- Carries the output gear of a gearbox and slides over a 16 mm machine shaft, which it drives.
- Datum: the gearbox's middle, in mm along the axis.
- Two ball bearings 25 x 47 x 8 with inner faces at ±22; lip seals for 25 mm run from ±32 to ±40. The housing's faces are at ±44.
- Gear: bore 30, from 8 to 18, pressed on from the negative end; key 6 x 6 x 16. The mesh pushes it toward +18 with about 0.4 kN.
- Machine shaft: 16 mm, key 5 x 5 x 40, 2 mm proud, centred at 0. It must slide in from the negative end and off again after years.
- Torque 13.5 N m, peak 25 N m, at 42 rpm.
- Oil inside, damp air in the bore.
- 4,000 a year.

The 16 mm bore and the 25 mm bearings leave a thin sleeve, so the key slots decide this part. The keyway for the machine shaft is broached right through to a radius of 10.3 mm and leaves 1.9 mm of wall at its corners under the bearings. I put the gear's keyseat on the opposite side, where 3.5 mm remain between it and the bore. At 25 N m the long key presses with 3,125 N over 35 x 2 mm, or 45 N/mm², which C45 carries without hardening.

The shaft is turned 84 mm long. Bearings stop on shoulders at ±22. The gear seat is 30.04 mm for a press fit, and a 34 mm collar behind it takes the push of the mesh. The gear's keyseat starts 6.5 mm before the seat, so the key finds its slot before the press fit grips. Journals and gear seat are ground.

CAD program (FreeCAD, mm):

```python
"""Hollow shaft."""

import FreeCAD as App
import Part
from FreeCAD import Vector

PRESS = 0.04
JOURNAL_FIT = 0.015
SHAFT_D = 16
KEY_W = 5
KEY_RISE = 2.3
OUT_BEARING = (25, 47, 8)
OUT_BEARING_X = 22
GEAR_WEB = 8
GEAR_HUB_END = 18
HOLLOW_L, GEAR_SEAT_D, COLLAR_D, COLLAR_W = 84, 30, 34, 2.5
HUB_KEY_W = 6
HUB_KEY_L = 16
HUB_KEY_X = 9.5
HUB_KEY_SEAT = 3.5


def revolved(points):
    wire = Part.makePolygon([Vector(r, 0, z) for r, z in points + points[:1]])
    return Part.Face(wire).revolve(Vector(0, 0, 0), Vector(0, 0, 1), 360)


def keyseat(at, length, width, floor):
    """A round-ended keyseat on the -y side of a shaft that lies along z."""
    r = width / 2
    low, high = at - length / 2, at + length / 2
    a, b = Vector(-r, -floor, low + r), Vector(r, -floor, low + r)
    c, d = Vector(r, -floor, high - r), Vector(-r, -floor, high - r)
    wire = Part.Wire([
        Part.Arc(a, Vector(0, -floor, low), b).toShape(),
        Part.LineSegment(b, c).toShape(),
        Part.Arc(c, Vector(0, -floor, high), d).toShape(),
        Part.LineSegment(d, a).toShape(),
    ])
    return Part.Face(wire).extrude(Vector(0, -10, 0))


def hollow_shaft_section():
    end, j, seat, inner = HOLLOW_L / 2, (OUT_BEARING[0] + JOURNAL_FIT) / 2, (GEAR_SEAT_D + PRESS) / 2, SHAFT_D / 2
    plain, collar = GEAR_SEAT_D / 2 - 0.3, GEAR_HUB_END + COLLAR_W
    return [(inner + 0.5, -end), (j - 0.6, -end), (j, -end + 1.5), (j, -OUT_BEARING_X), (plain, -OUT_BEARING_X), (plain, GEAR_WEB - 1.5), (seat, GEAR_WEB), (seat, GEAR_HUB_END),
            (COLLAR_D / 2, GEAR_HUB_END), (COLLAR_D / 2, collar), (plain, collar), (plain, OUT_BEARING_X), (j, OUT_BEARING_X), (j, end - 1.5), (j - 0.6, end),
            (inner + 0.5, end), (inner, end - 0.5), (inner, -end + 0.5)]


shaft = revolved(hollow_shaft_section())
keyway = Part.makeBox(KEY_W, SHAFT_D / 2 + KEY_RISE, 2 * HOLLOW_L, Vector(-KEY_W / 2, 0, -HOLLOW_L))
shaft = shaft.cut(keyway)
shaft = shaft.cut(keyseat(HUB_KEY_X, HUB_KEY_L, HUB_KEY_W, GEAR_SEAT_D / 2 - HUB_KEY_SEAT))

result = shaft.removeSplitter()
Part.show(result)
```
